Chassis plate of a small robot car. Two of one pattern lie 30 mm apart, one above the other. Origin at the plate's centre, x lengthwise, in mm.
- Wheels 66 across and 26 wide turn at (±56.5, ±64.5), their axles 13 above the lower plate.
- M3 post screws: (±100, ±48.8), (0, ±56.3).
- Upright tongues 11.8 x 2.5 hold the drives at x ±36, y ±26.45 and ±47.55. The outer ones enter from the side.
- Controller, M3: (24.2, -17.7), (19.1, 34.3), (-8.9, 34.3).
- Cell holder, M2: (72, ±28).
- Servo, M2: (-109.7, 0), (-81.9, 0). Its boss, 11.8 across, stands at (-101.3, 0) and reaches to x -92.5.
- Encoder discs, 25 across and 2.6 thick, turn with the wheels at (±56.5, ±20.7).
- Power switch, glued on the upper plate: its bezel, 2 x 20.6, dips 1 into the plate at (115.8, 0).
- Leads 1.2 thick rise through the upper plate, the motors' at (±40, ±26.3) and the servo's at (-57, -20.7).
- Users add sensors with M3 screws.
- Load: 5 N at (-45, 0).
- Storage tray: 290 x 175.
- The maker can mould parts up to 120 long.
- 40,000 a year.

At this length the plate can't be moulded in the maker's presses, so I laser-cut it from 2.5 mm acrylic. Holes then cost only cutting time, and one outline can carry the holes for both levels.

The plate is 256 x 148 mm. Beside the wheels it narrows to 98 mm, which leaves 2.5 mm to each tyre. The lower plate meets the tyre where it is about 61 mm long, so the 76.5 mm cut-out clears it by 7 mm or more at each end.

The inner tongues get slots 12.1 x 3.1 mm, and the outer ones notches open to the edge. A 20 mm hole takes the servo's boss. M3 holes are 3.3 mm and M2 holes 2.3, with spare M3 holes spread over the plate for sensors. None of these sits between a corner post and its slanting slot: at (-104.2, ±46.6) a hole would lie 4.7 mm from the post screw, too close for two 5.6 mm screw heads, and leave only 0.85 mm of acrylic to the slot.

With 5 N in the middle of a 100 mm span, and only 50 mm of width counted, bending is 125 / 52 = 2.4 MPa, low for acrylic.

CAD program (CadQuery, mm):

```python
"""Deck."""

import math

import cadquery as cq

SHEET = 2.5
DECK_END, DECK_SIDE, DECK_WAIST, WING_X, SIDE_TAB = 128, 74, 49, 94, 17.5
END_CURVE = [(121, 42), (112.5, 60.5)]
AXLE_X = 56.5
END_PILLAR, SIDE_PILLAR_Y = (100, 48.8), 56.3
M3_HOLE = 3.3
M2_HOLE = 2.3
BIG_HOLE_X, BIG_HOLE_D = 97.5, 20
LONG_SLOT_X, LONG_SLOT = 115.8, (64, 3.2)
SLANT_SLOT, SLANT_SLOT_W = ((114, 39.3), (97.8, 65)), 3.8
CROSS_Y, CROSS_ALONG, CROSS_ACROSS = 20.7, (20.6, 4.8), (6.8, 16.6)
SIDE_SLOT_Y, SIDE_SLOT = 50.4, (12, 3.8)
SHORT_SLOT = (8, 4)
FRONT_SLOTS_X, FRONT_SLOTS_Y, FRONT_SLOTS_PITCH = -91.8, 26.6, 6.8
REAR_SLOTS_X, REAR_SLOTS_Y, REAR_SLOTS_PITCH = 93.3, 28.8, 8
MID_SLOT_AT, MID_SLOT = (-16, 15), (8, 5)
CORNER_HOLES = [(111.2, 55.4), (105.8, 63.7), (122.1, 4.5), (5, 68.4)]
SIDE_HOLES = [(-104.6, 10.7), (-83, 40.2), (-67.4, 10.7), (-67.4, 45.6), (-58, 5.1), (-40.7, 40), (-40.7, 17.5),
              (-30.3, 14.5), (-30.3, 21), (13.5, 43.2), (49.5, 30.6), (84.3, 43)]
SINGLE_HOLES = [(-82.7, 32.8)]
READER_HOLES, READER_HOLE_D = [(-63.9, 15.4), (-63.9, 26)], 2.8
WIDE_HOLE, WIDE_HOLE_D = (-74.4, 21.5), 4
TAB_W = 11.8
TAB_PLAY = 0.3
DRIVE_Y = 37
CASE_HALF_W = 9.3
MOUNT_X = 20.5
PAN_X = -101.3
SERVO_OFFSET = 5.5
SERVO_HOLES = 27.8
UNO_AT = (26.7, -31.7)
UNO_SCREWS = [(13.97, 2.54), (66.04, 7.62), (66.04, 35.56)]
HOLDER_X = 72
HOLDER_SCREW_Y = 28  # between the cells, clear of their sleeves


def both_sides(points):
    return [(x, side * y) for x, y in points for side in (-1, 1)]


def four_corners(points):
    return both_sides([(end * x, y) for x, y in points for end in (-1, 1)])


def on_uno(x, y):
    """A point of the Uno's frame on the deck."""
    return UNO_AT[0] - y, UNO_AT[1] + x


def slot_row(x, y, pitch, count):
    return [(x, y + (i - (count - 1) / 2) * pitch) for i in range(count)]


PILLARS = four_corners([END_PILLAR]) + both_sides([(0, SIDE_PILLAR_Y)])
HOLDER_SCREWS = both_sides([(HOLDER_X, HOLDER_SCREW_Y)])
EAR_HOLES = [SERVO_OFFSET + side * SERVO_HOLES / 2 for side in (-1, 1)]
SERVO_SCREWS = [(PAN_X + x, 0) for x in EAR_HOLES]


def deck_blank():
    (nose_x, nose_y), (cheek_x, cheek_y) = END_CURVE
    nose = cq.Edge.makeThreePointArc(cq.Vector(nose_x, -nose_y), cq.Vector(DECK_END, 0), cq.Vector(nose_x, nose_y))
    cheek = cq.Edge.makeTangentArc(cq.Vector(nose_x, nose_y), nose.tangentAt(1), cq.Vector(cheek_x, cheek_y))
    wing = cq.Edge.makeTangentArc(cq.Vector(cheek_x, cheek_y), cheek.tangentAt(1), cq.Vector(WING_X, DECK_SIDE))
    # points halfway along the cheek and the wing
    cx, cy, _ = cheek.positionAt(0.5).toTuple()
    wx, wy, _ = wing.positionAt(0.5).toTuple()
    return (
        cq.Workplane("XY")
        .moveTo(nose_x, -nose_y)
        .threePointArc((DECK_END, 0), (nose_x, nose_y))
        .threePointArc((cx, cy), (cheek_x, cheek_y))
        .threePointArc((wx, wy), (WING_X, DECK_SIDE))
        .lineTo(WING_X, DECK_WAIST)
        .lineTo(SIDE_TAB, DECK_WAIST)
        .lineTo(SIDE_TAB, DECK_SIDE)
        .lineTo(-SIDE_TAB, DECK_SIDE)
        .lineTo(-SIDE_TAB, DECK_WAIST)
        .lineTo(-WING_X, DECK_WAIST)
        .lineTo(-WING_X, DECK_SIDE)
        .threePointArc((-wx, wy), (-cheek_x, cheek_y))
        .threePointArc((-cx, cy), (-nose_x, nose_y))
        .threePointArc((-DECK_END, 0), (-nose_x, -nose_y))
        .threePointArc((-cx, -cy), (-cheek_x, -cheek_y))
        .threePointArc((-wx, -wy), (-WING_X, -DECK_SIDE))
        .lineTo(-WING_X, -DECK_WAIST)
        .lineTo(-SIDE_TAB, -DECK_WAIST)
        .lineTo(-SIDE_TAB, -DECK_SIDE)
        .lineTo(SIDE_TAB, -DECK_SIDE)
        .lineTo(SIDE_TAB, -DECK_WAIST)
        .lineTo(WING_X, -DECK_WAIST)
        .lineTo(WING_X, -DECK_SIDE)
        .threePointArc((wx, -wy), (cheek_x, -cheek_y))
        .threePointArc((cx, -cy), (nose_x, -nose_y))
        .close()
        .extrude(SHEET)
        .edges("|Z")
        .filter(lambda e: abs(e.Center().y) > DECK_SIDE - 0.1)
        .fillet(1)
    )


tab_x, notch_y = AXLE_X - MOUNT_X, DRIVE_Y + CASE_HALF_W - TAB_PLAY / 2
slot_l, slot_w = TAB_W + TAB_PLAY, SHEET + 0.6

# notches and slots for the motor tabs, crosses for the encoder discs
deck = (
    deck_blank()
    .pushPoints(four_corners([(tab_x, notch_y + SHEET)]))
    .rect(slot_l, 2 * SHEET)
    .cutBlind(SHEET)
    .pushPoints(four_corners([(tab_x, DRIVE_Y - CASE_HALF_W + TAB_PLAY / 2 - slot_w / 2)]))
    .rect(slot_l, slot_w)
    .cutBlind(SHEET)
    .pushPoints(four_corners([(AXLE_X + 0.5, CROSS_Y)]))
    .rect(*CROSS_ALONG)
    .cutBlind(SHEET)
    .pushPoints(four_corners([(AXLE_X + 0.5, CROSS_Y)]))
    .rect(*CROSS_ACROSS)
    .cutBlind(SHEET)
)

# slots for sensors, leads and the switch's bezel
deck = deck.pushPoints([(-LONG_SLOT_X, 0), (LONG_SLOT_X, 0)]).slot2D(*LONG_SLOT, angle=90).cutBlind(SHEET)
for (ax, ay), (bx, by) in zip(four_corners(SLANT_SLOT[:1]), four_corners(SLANT_SLOT[1:])):
    length = math.hypot(bx - ax, by - ay) + SLANT_SLOT_W
    angle = math.degrees(math.atan2(by - ay, bx - ax))
    deck = (
        deck.pushPoints([((ax + bx) / 2, (ay + by) / 2)])
        .slot2D(length, SLANT_SLOT_W, angle)
        .cutBlind(SHEET)
    )
deck = (
    deck.pushPoints(both_sides(slot_row(FRONT_SLOTS_X, FRONT_SLOTS_Y, FRONT_SLOTS_PITCH, 4)))
    .rect(*SHORT_SLOT)
    .cutBlind(SHEET)
    .pushPoints(both_sides(slot_row(REAR_SLOTS_X, REAR_SLOTS_Y, REAR_SLOTS_PITCH, 3)))
    .rect(*SHORT_SLOT)
    .cutBlind(SHEET)
    .pushPoints(both_sides([(0, SIDE_SLOT_Y)]))
    .rect(*SIDE_SLOT)
    .cutBlind(SHEET)
    .pushPoints(both_sides([MID_SLOT_AT]))
    .rect(*MID_SLOT)
    .cutBlind(SHEET)
)

# round holes
deck = (
    deck.pushPoints([(-BIG_HOLE_X, 0), (BIG_HOLE_X, 0)])
    .circle(BIG_HOLE_D / 2)
    .cutBlind(SHEET)
    .pushPoints(PILLARS + four_corners(CORNER_HOLES) + both_sides(SIDE_HOLES) + SINGLE_HOLES)
    .circle(M3_HOLE / 2)
    .cutBlind(SHEET)
    .pushPoints(both_sides(READER_HOLES))
    .circle(READER_HOLE_D / 2)
    .cutBlind(SHEET)
    .pushPoints(both_sides([WIDE_HOLE]))
    .circle(WIDE_HOLE_D / 2)
    .cutBlind(SHEET)
    # three for the controller, and a spare
    .pushPoints([on_uno(*hole) for hole in UNO_SCREWS] + both_sides([on_uno(*UNO_SCREWS[1])])[:1])
    .circle(M3_HOLE / 2)
    .cutBlind(SHEET)
    # under the cell holder and for the servo
    .pushPoints(HOLDER_SCREWS + SERVO_SCREWS)
    .circle(M2_HOLE / 2)
    .cutBlind(SHEET)
)

result = deck
```
